Please design the seal between a motor housing and the plastic cover over its power connection. The joint must hold IP65 at 110 °C.

Measure from the middle of the cover's foot, x toward the shaft. The foot is 21 long in x and 31 wide; at the front the seal may only reach x = 8.7, as the foot is open beyond. Four round pads of 4.4 diameter at (±8, ±13) stop the cover 1.0 above the housing, and the M2 screws pass through them. The cover's inside is open from x = -7.3 to 6 and 23 wide, with its corners cut in for the screws; terminals fill this room, so keep out of it.

The housing has a window from x = -9.2 to -3.2, 10.6 wide, closed by a socket that must not carry the sealing line. Yearly need: 50,000.

At 110 °C the rubber is FKM. A moulded part can have two heights, which a die-cut sheet cannot.

The sealing land runs round the outer edge. It is 1.25 high and is squeezed to 1.0, a fifth. It is 1.2 wide, so at the rear it ends at x = -9.3, just on metal beside the window. A web 0.8 high joins it to the cover's opening. The web keeps the thin ring in shape, and stays 0.2 below the cover, so the small screws press only the land.

The corners are cut back round the four pads with 0.2 of play. The screws therefore lie outside the seal and need none of their own. The mould parts on the flat face that lies on the housing.

The part in CadQuery (millimetres):

```python
"""Lead gasket. A narrow land seals under the cover; the web inside it keeps its shape."""

import cadquery as cq

GASKET_T = 1.25
GASKET_LAND = 1.2
GASKET_WEB = 0.8
FOOT_L = 21
FOOT_W = 31
BOX_L = 17.4
BOX_W = 25.8
BOX_WALL = 1.4
BOX_FRONT_WALL = 2.7
NOOK_AT, NOOK_R = (4.7, 8.1), 2.8  # where the corner nooks for the screws begin
FOOT_PAD_D = 4.4  # limits the gasket's squeeze
GASKET_NOOK = (5.6, 10.6)


def corners(x, y):
    return [(x, y), (-x, y), (-x, -y), (x, -y)]


def nooks(points, size, radius):
    return (
        cq.Workplane("XY")
        .pushPoints(points)
        .rect(size, size)
        .extrude(GASKET_T)
        .edges("|Z")
        .fillet(radius)
    )


def box_outline(inset, front):
    """The lead cover's box, with a nook for a screw at each corner."""
    return (
        cq.Workplane("XY")
        .box(BOX_L - inset - front, BOX_W - 2 * inset, GASKET_T, centered=(False, True, False))
        .translate((-BOX_L / 2 + inset, 0, 0))
        .cut(nooks(corners(NOOK_AT[0] + 10, NOOK_AT[1] + 10), 20 + 2 * inset, NOOK_R + inset))
    )


def lead_room():
    def at_wall(edge):
        c = edge.Center()
        return (
            c.x < -BOX_L / 2 + BOX_WALL + 0.01
            or c.x > BOX_L / 2 - BOX_FRONT_WALL - 0.01
            or abs(c.y) > BOX_W / 2 - BOX_WALL - 0.01
        )

    return box_outline(BOX_WALL, BOX_FRONT_WALL).edges("|Z").filter(at_wall).fillet(0.5)


def gasket_outline(inset):
    return (
        cq.Workplane("XY")
        .box((FOOT_L + BOX_L) / 2 - 2 * inset, FOOT_W - 2 * inset, GASKET_T, centered=(False, True, False))
        .translate((inset - FOOT_L / 2, 0, 0))
        .cut(nooks(corners(GASKET_NOOK[0] + 5, GASKET_NOOK[1] + 5), 10 + 2 * inset, FOOT_PAD_D / 2 + inset))
    )


result = (
    gasket_outline(0)
    .cut(gasket_outline(GASKET_LAND).translate((0, 0, GASKET_WEB)))
    .cut(lead_room())
)
```
